Cold water enters this heater's tank from the top but has to arrive at the bottom, gently, so it doesn't mix with the hot water above. The tube carries it there. 50,000 a year.

Heights are below the port's sealing face:
- Upper end: at 8 mm, in a polypropylene socket 7 mm deep that narrows from 12.24 to 12.0 mm.
- On its way down it passes a steel bore of 13.3 mm.
- Tank floor below the port: at 302 mm.
- Lower end: closed by a polypropylene plug that reaches 5 mm up inside and adds 1.5 mm below.
- Waterway of at least 50 mm² throughout.
- Drinking water, to 65 °C in normal use.

Both ends join polypropylene parts, so the tube is polypropylene too and can be spin-welded to them. It is a plain extrusion, cut and drilled, with no mould to pay for.

The socket sets the outside at 12 mm, which also passes the 13.3 mm bore. A wall of 1.5 mm leaves 9 mm inside, or 64 mm².

At 283 mm long it ends 291 mm down. With the plug on, about 9 mm remains to the tank floor on the tube's axis.

An open end would shoot a jet at the floor and stir the tank. Instead the water turns sideways through two 6 mm cross holes, 11 and 20 mm above the lower end. Each goes through both walls, so there are four openings with 113 mm² in all. That is 1.8 times the bore, so the water slows as it leaves. The lower holes start 3 mm above the plug.

The part in CadQuery (millimetres):

```python
"""Inlet tube, upright as fitted: its lower end is on z = 0, 291 mm below the port's sealing face."""

import cadquery as cq

TUBE_D = 12
TUBE_T = 1.5
INLET_L = 283
TUBE_HOLE, TUBE_HOLES = 6, (11, 20)


def make_ring(outer, bore, height):
    return cq.Workplane("XY").circle(outer / 2).circle(bore / 2).extrude(height)


length = INLET_L

holes = (
    cq.Workplane("XZ")
    .pushPoints([(0, z) for z in TUBE_HOLES])
    .circle(TUBE_HOLE / 2)
    .extrude(TUBE_D, both=True)
)

tube = make_ring(TUBE_D, TUBE_D - 2 * TUBE_T, length).cut(holes)

result = tube
```
